This housing is the tilting link of a robot wrist: it swings ±140° in a fork 110 mm wide whose root lies 121 mm behind the bend axis, holds two gear units and a grease bath for a mitre gear pair, and carries 12 kg, 200 mm ahead, with up to 73 N m about the bend axis. From the crossing of bend and tool axes, a Ø90 gear unit seats 24 mm to the right, with six M4 screws on an 81 mm circle; a second, with a Ø78 × 6 spigot, seats 56 mm ahead, with six M4 on 96 mm; a Ø42 bearing carrier enters from the left, from 52.5 to 37 mm, with four M4 on 51 mm. The second unit brings a Ø41 gear in with it, a Ø14 tube leaves at the rear through a 22 × 4 seal, and 600 are built a year. To set the two encoders to zero, a gauge with two pins reaches from this housing to a Ø5 hole on top of the fork, 63 mm to the left above the bend axis, and to another on top of the tool flange's rim, 96 mm ahead.

Bores from four sides meet in a closed grease room, which suits a cored sand casting in A356.

The barrel is about Ø105 and 105 mm wide, so 2.5 mm stays free on each side in the fork. A nose of Ø104 carries the forward gear unit. The core leaves a room of 43 mm radius and a wall of about 9 mm.

The tight spot is the way for the Ø41 gear. It is milled to Ø43, not left as cast, because it passes just behind the right-hand seat: 24 − 21.5 leaves 2.5 mm of wall. It stops 26 mm from the bend axis.

A blind pin hole in the face of each gear seat fixes the unit's angle. Two M8 threads serve as grease inlet and outlet, and there are two blind Ø5 holes on top. The outside is painted.

The part in CadQuery (millimetres):

```python
"""Wrist body."""

import math
import cadquery as cq

STOCK = 2  # machining stock on castings
DRAFT = 1.2
LEAD = 0.6  # lead-in chamfer of seats and spigots
POINT, JIG_POINT = 140, 118  # drill points
M4_PITCH = 0.7

WRIST_R, WRIST_X, NOSE_Y, NOSE_R = 52, 52.5, 56, 52
J5_ZERO_X = -45
J5_SEAT, J5_SEAT_R = 24, 45
CARTRIDGE_R, CARTRIDGE_NOSE = 21, 37
J6_SPIGOT_R, J6_SPIGOT = 39, 6
J6_TUBE_R = 7.5
J6_SEAL_R, J6_SEAL = 11, 4
MITRE_WAY, MITRE_WAY_Y = 43, 26  # milled down to there: J6's mitre gear passes through it, close behind the J5 reducer's seat
WRIST_BACK = 2 - WRIST_R
WRIST_ROOM_R, ROOM_EDGE = 43, 6
J6_ZERO_Y = 30


def polar(r, angle):
    return r * math.cos(math.radians(angle)), r * math.sin(math.radians(angle))


def revolved(profile):
    """A round body about z from its half section: points (r, z)."""
    return cq.Workplane("XZ").polyline(profile).close().revolve(360, (0, 0, 0), (0, 1, 0)).solids().val()


def drilled(places, d, depth, point=POINT):
    """Blind holes, sunk from the workplane."""
    r = d / 2
    tip = r / math.tan(math.radians(point / 2))
    tool = revolved([(0, 0), (r, 0), (r, -depth), (0, -depth - tip)])
    return places.eachpoint(lambda loc: tool.moved(loc), True)


def tapped(places, thread, size=4, pitch=M4_PITCH):
    """Blind tapped holes, sunk from the workplane. thread: its depth."""
    r, core = size / 2, (size - pitch) / 2
    depth = thread + math.ceil(2 * pitch)
    tip = core / math.tan(math.radians(POINT / 2))
    tool = revolved([(0, 0), (r, 0), (r, -thread), (core, -thread), (core, -depth), (0, -depth - tip)])
    return places.eachpoint(lambda loc: tool.moved(loc), True)


# Widest in the middle, which is the parting, with draft toward both ends
barrel_r = WRIST_R + 0.5
end_r = barrel_r - WRIST_X * math.tan(math.radians(DRAFT))
barrel = (
    cq.Workplane("XY")
    .polyline([(-WRIST_X, 0), (-WRIST_X, end_r), (0, barrel_r), (WRIST_X, end_r), (WRIST_X, 0)])
    .close()
    .revolve(360, (0, 0, 0), (1, 0, 0))
)
nose_r = NOSE_R - 2 + 2 * NOSE_Y / (NOSE_Y + STOCK)
nose = (
    cq.Workplane("XY")
    .polyline([(0, 0), (NOSE_R - 2, 0), (nose_r, NOSE_Y), (0, NOSE_Y)])
    .close()
    .revolve(360, (0, 0, 0), (0, 1, 0))
)

# Cartridge bore, room for the mitre gears and J5 reducer seat
room_end = J5_SEAT - 14
room = (
    cq.Workplane("XY")
    .moveTo(-WRIST_X, 0)
    .lineTo(-WRIST_X, CARTRIDGE_R + LEAD)
    .lineTo(-WRIST_X + LEAD, CARTRIDGE_R)
    .lineTo(-CARTRIDGE_NOSE, CARTRIDGE_R)
    .lineTo(-CARTRIDGE_NOSE, WRIST_ROOM_R - ROOM_EDGE)
    .tangentArcPoint((-CARTRIDGE_NOSE + ROOM_EDGE, WRIST_ROOM_R), relative=False)
    .lineTo(room_end - ROOM_EDGE, WRIST_ROOM_R)
    .tangentArcPoint((room_end, WRIST_ROOM_R - ROOM_EDGE), relative=False)
    .lineTo(room_end, 33)
    .lineTo(J5_SEAT, 33)
    .lineTo(J5_SEAT, J5_SEAT_R)
    .lineTo(WRIST_X - LEAD, J5_SEAT_R)
    .lineTo(WRIST_X, J5_SEAT_R + LEAD)
    .lineTo(WRIST_X, 0)
    .close()
    .revolve(360, (0, 0, 0), (1, 0, 0))
)

# J6 reducer seat and mitre gear's way
j6_seat_y = NOSE_Y - J6_SPIGOT - 0.5
nose_bore = (
    cq.Workplane("XY")
    .polyline([
        (0, MITRE_WAY_Y),
        (MITRE_WAY / 2, MITRE_WAY_Y),
        (MITRE_WAY / 2, j6_seat_y),
        (J6_SPIGOT_R, j6_seat_y),
        (J6_SPIGOT_R, NOSE_Y - LEAD),
        (J6_SPIGOT_R + LEAD, NOSE_Y),
        (0, NOSE_Y),
    ])
    .close()
    .revolve(360, (0, 0, 0), (0, 1, 0))
)

# Back face, seal seat and tube way
back_bore = (
    cq.Workplane("XY")
    .polyline([
        (0, WRIST_BACK + 10),
        (J6_TUBE_R, WRIST_BACK + 10),
        (J6_TUBE_R, WRIST_BACK + J6_SEAL),
        (J6_SEAL_R, WRIST_BACK + J6_SEAL),
        (J6_SEAL_R, WRIST_BACK + LEAD),
        (J6_SEAL_R + LEAD, WRIST_BACK),
        (14, WRIST_BACK),
        (14, WRIST_BACK - 3),
        (0, WRIST_BACK - 3),
    ])
    .close()
    .revolve(360, (0, 0, 0), (0, 1, 0))
)

result = barrel.union(nose).cut(room).cut(nose_bore).cut(back_bore)

# J5 case: screws and dowel
j5_face = cq.Workplane("YZ", origin=(J5_SEAT, 0, 0))
result = result.cut(tapped(j5_face.pushPoints([polar(40.5, a) for a in (45, 90, 135, 225, 270, 315)]), 9))
result = result.cut(drilled(j5_face.pushPoints([(-40.5, 0)]), 4, 5))

# Cartridge screws
left_face = cq.Workplane(cq.Plane((-WRIST_X, 0, 0), (0, 1, 0), (-1, 0, 0)))
result = result.cut(tapped(left_face.polarArray(25.5, 45, 360, 4), 11))

# J6 case: screws and dowel
nose_face = cq.Workplane(cq.Plane((0, NOSE_Y, 0), (1, 0, 0), (0, 1, 0)))
result = result.cut(tapped(nose_face.polarArray(48, 30, 360, 6), 9))
result = result.cut(drilled(nose_face.pushPoints([(48, 0)]), 4, 5))

# Each axis of the wrist has such a hole in both its links. With a gauge whose two pins enter them, its encoder is set to zero.
zeroing = cq.Workplane("XY", origin=(0, 0, WRIST_R)).pushPoints([(J5_ZERO_X, 0), (0, J6_ZERO_Y)])
result = result.cut(drilled(zeroing, 5, 7, JIG_POINT))

# inlet and outlet for the fluid grease that the mitre gears dip in
for angle in (90, 225):
    plug = (
        cq.Workplane(cq.Plane((-15, 0, 0), (1, 0, 0), (0, *polar(1, angle))))
        .workplane(offset=WRIST_ROOM_R - 1)
        .circle(4)
        .extrude(WRIST_R + 2 - WRIST_ROOM_R)
    )
    result = result.cut(plug)
```
